- **Job:** the middle of a servo motor's case. It holds the stator, carries its heat away and joins the front flange to the rear shield, 110 mm apart.
- **Datum:** front end face and motor axis.
- **Stator stack:** 82.1 mm diameter, from 26.5 to 89.5 mm behind the datum. A 4 × 6 mm dowel at the underside, 31 mm back, must reach into its keyway, whose floor is 39.3 mm from the axis.
- **Resin:** fills the space round the coil ends from 18.5 mm back.
- **Front flange:** 81.93 mm pilot, 5 mm long, with an O-ring 82.6 mm over its cord; four M4 screws at (±40, ±23.3), reaching 9.5 mm in.
- **Rear shield:** 79.93 mm pilot, 5 mm long, O-ring 80.6 mm; four M4 at (±37, ±24), reaching 8.5 mm in. Its sides are 91.3 mm apart and should run flush.
- **Mounting screws:** four M6 heads, 10 mm wide, on a 100 mm circle at 45°, just behind the front face.
- **Load:** 13.5 N m peak on the stator, also hot.
- **Quantity:** 4,000 a year.

The section is the same all along, so an extruded 6063-T6 tube, sawn to 111 mm, gives the outside and conducts heat well. Both ends are then faced, to 110 mm, as they square up the flange and the shield. Corner flutes with a 6 mm root radius let the M6 heads in and leave 3.2 mm of wall. The flats leave 4.65 mm.

The bore is 82 mm down to a shoulder at 89.5 mm, which sets the stack's place, and 80 mm behind it. Against the 82.1 mm stack the seat's band gives 0.10 to 0.135 mm of shrink. That grip fades near 127 °C, so two things back it up: the dowel's hole through the underside, 0.02 mm tight, and four scallops 2 mm deep, 19.5 to 24.5 mm back, which the resin fills.

Both mouths flare by 0.4 mm a side, to 82.8 and 80.8 mm, so each O-ring enters without being cut. The M4 threads are 12 mm deep, blind, and lie outside the bore.

CAD program (build123d, mm):

```python
"""Housing. z = 0 is the front end, and the rear lies toward -z.

DOWEL_X, STACK_X and STACK_REAR count from the front flange's mounting face, FLANGE_T ahead of the front end.
"""

import math
from functools import cache
from build123d import *

FRAME = 91.3  # across the flats
FLANGE_T = 11
HOUSING_L = 110
FLUTE_AT, FLUTE_ROOT_R, FLUTE_EDGE_R = 29.5, 6, 2.5  # corner flutes, the way in for the mounting screws
CASE_SCREW_AT = (40, 23.3)
TAP_DRILL = {3: 2.5, 4: 3.3, 5: 4.2}
PITCH = {3: 0.5, 4: 0.7, 5: 0.8}
DRILL_POINT = 140
STATOR_SEAT_D = 82
REAR_BORE_D = 80
CASE_THREAD_L = 12
REAR_SCREW_AT = (37, 24)
DOWEL_D = 4
DOWEL_L = 6
DOWEL_X = -42
DOWEL_GRIP = 0.02
SHEET = 0.5
LAYERS = 126
STACK_L, STACK_X = SHEET * LAYERS, -37.5
STACK_REAR = STACK_X - STACK_L
SCALLOP_D, SCALLOP_W, SCALLOP_DEPTH, SCALLOP_Z, SCALLOP_ANGLE = 16, 5, 2, -22, 30
SCALLOP_R = (STATOR_SEAT_D - SCALLOP_D) / 2 + SCALLOP_DEPTH


def polar(r, angle):
    return r * math.cos(math.radians(angle)), r * math.sin(math.radians(angle))


def turned(point, angle):
    """A point (x, y, ...) turned about the origin."""
    c, s = polar(1, angle)
    return (point[0] * c - point[1] * s, point[0] * s + point[1] * c, *point[2:])


def slope(angle):
    return math.tan(math.radians(angle))


def four(x, y):
    return [(x, y), (-x, y), (-x, -y), (x, -y)]


def outline(points, plane=Plane.XY):
    """A face through corners (x, y), or (x, y, radius) where the corner is rounded."""
    with BuildSketch(plane) as sketch:
        with BuildLine():
            Polyline([p[:2] for p in points], close=True)
        make_face()
        for x, y, radius in (p for p in points if len(p) == 3):
            fillet(sketch.vertices().sort_by_distance((x, y, 0))[0], radius)
    return sketch.sketch


def half_section(*points):
    """Half a section (r, z), to revolve about z."""
    return outline(points, Plane.XZ)


@cache
def tapped(size, thread_l):
    """The room of a blind tapped hole, from z = 0 down; the drill goes three pitches further."""
    r, depth = TAP_DRILL[size] / 2, thread_l + 3 * PITCH[size]
    with BuildPart() as hole:
        revolve(half_section((0, 0), (size / 2, 0), (size / 2, -thread_l), (r, -thread_l), (r, -depth), (0, -depth - r / slope(DRILL_POINT / 2))), Axis.Z)
    return hole.part


def housing_outline():
    side = FRAME / 2
    corner = [(side, FLUTE_AT, FLUTE_EDGE_R), (FLUTE_AT, FLUTE_AT, FLUTE_ROOT_R), (FLUTE_AT, side, FLUTE_EDGE_R)]
    return [turned(p, angle) for angle in range(0, 360, 90) for p in corner]


SHOULDER_Z = STACK_REAR + FLANGE_T
MOUTH_L, MOUTH_FLARE = 1, 0.4  # lead-in for the O-rings

front, rear = STATOR_SEAT_D / 2, REAR_BORE_D / 2
with BuildPart() as part:
    extrude(outline(housing_outline()), amount=HOUSING_L, dir=(0, 0, -1))
    # Stator seat down to its shoulder, and the rear register
    revolve(half_section((0, 0), (front + MOUTH_FLARE, 0), (front, -MOUTH_L), (front, SHOULDER_Z), (rear, SHOULDER_Z), (rear, MOUTH_L - HOUSING_L),
                         (rear + MOUTH_FLARE, -HOUSING_L), (0, -HOUSING_L)), Axis.Z, mode=Mode.SUBTRACT)
    with Locations(*[(*at, SCALLOP_Z) for at in four(*polar(SCALLOP_R, SCALLOP_ANGLE))]):
        Cylinder(SCALLOP_D / 2, SCALLOP_W, mode=Mode.SUBTRACT)
    with Locations(Plane.XZ.offset(FRAME / 2)), Locations((0, DOWEL_X + FLANGE_T)):
        Hole((DOWEL_D - DOWEL_GRIP) / 2, DOWEL_L)
    with Locations(*four(*CASE_SCREW_AT)):
        add(tapped(4, CASE_THREAD_L), mode=Mode.SUBTRACT)
    with Locations(*four(*REAR_SCREW_AT)), Locations(Location((0, 0, -HOUSING_L), (180, 0, 0))):
        add(tapped(4, CASE_THREAD_L), mode=Mode.SUBTRACT)

result = part.part
```
